- Joins a belt pulley to a front wheel of a robotic mower; 16,000 a year.
- Datum: inner face of the wheel's steel insert, which needs a stop there. Outboard of it, the insert is 11 mm long, with a 10 mm bore and flats 8 mm apart. A washer with a 6.4 mm hole lies on its outer end, and the wheel must come off from outside.
- Inboard of the datum: rubber lip seal for 12 mm, 2.5 to 9.5; ball bearings of 10 mm bore, 10 to 18 and 23 to 31, with a spacer between; pulley from 31, same bore and flats as the insert.
- A coupling inside the pulley starts at 41.8; stay clear.
- Loads: 3.7 N m; a belt pull of 194 N at 42.5; 39 N down and 23 N sideways on the 160 mm wheel, whose middle lies at the datum.
- Wet grass outside the seal.

The neighbours ask for steps on one centre line, so this is a turned part, with its flats milled. Stainless 303 cuts freely and doesn't rust under the lip seal.

The middle is 12 mm across. Its outer shoulder stops the wheel, and its inner one bears on the first bearing. The 10 mm bearing seat is turned to k5 for a light press fit. Both ends are 9.92 mm across with flats 7.92 mm apart, so wheel and pulley slide on with 0.08 mm of play.

An M6 thread, 14 mm deep, takes the wheel's screw. The seat is 10.5 mm long, shorter than the insert, so the washer clamps the insert and not the axle's end.

The belt's pull bends the axle at the inner bearing: 194 N × 11.5 mm on the flatted section gives about 28 MPa. A skidding wheel, 23 N × 80 mm, does as much to the threaded end. Both are low. The axle ends 0.8 mm short of the coupling.

The part in CadQuery (millimetres):

```python
"""Drive axle. z = 0 is the wheel's end and z points outward, so the brief's datum lies at z = -10.5. The x values count from the mower's middle; the datum is seat_x."""

import cadquery as cq

sides = (1, -1)
bearing_bore = 10
bearing_width = 8
lip_bore = 12
carrier_in = 114
carrier_x = 127
seat_x = 145
axle_end = 155.5
axle_tail = 104
seat_d, seat_flats, seat_play = 10, 8, 0.08  # for the wheel at one end, and the pulley at the other
contact_x, contact_d = 93.5, 6

collar_x = carrier_x + bearing_width
journal_press, axle_thread, axle_lead = 0.006, 14, 1.3  # k5
axle_flats, flats_x = seat_flats - seat_play, carrier_in + 0.5


def axle_outline(charging):
    """(r, x) from the wheel's end inward. The ends are chamfered past their flats."""
    seat, journal, big = (seat_d - seat_play) / 2, (bearing_bore + journal_press) / 2, lip_bore / 2
    tip = [(contact_d / 2, axle_tail), (contact_d / 2, contact_x + 1.4), (0.6, contact_x)] if charging else []
    return [(seat - axle_lead, axle_end), (seat, axle_end - axle_lead), (seat, seat_x), (big - 0.2, seat_x), (big, seat_x - 0.5), (big, collar_x), (journal, collar_x),
            (journal, flats_x + 0.2), (seat, flats_x), (seat, axle_tail + axle_lead), (seat - axle_lead, axle_tail), *tip]


charging = False

outline = [(r, x - axle_end) for r, x in axle_outline(charging)]
shaft = (
    cq.Workplane("XZ")
    .polyline([(0, 0), *outline, (0, outline[-1][1])])
    .close()
    .revolve(360, (0, 0, 0), (0, 1, 0))
)
for x, length in ((seat_x, 20), (flats_x, -20)):
    flats = (
        cq.Workplane("XY", origin=(0, 0, x - axle_end))
        .pushPoints([(0, sy * (axle_flats / 2 + 2)) for sy in sides])
        .rect(lip_bore, 4)
        .extrude(length)
    )
    shaft = shaft.cut(flats)
shaft = shaft.faces(">Z").workplane(origin=(0, 0, 0)).hole(6, axle_thread)  # M6
shaft = shaft.faces(">Z").workplane(origin=(0, 0, 0)).hole(5, axle_thread + 3)

result = shaft
```
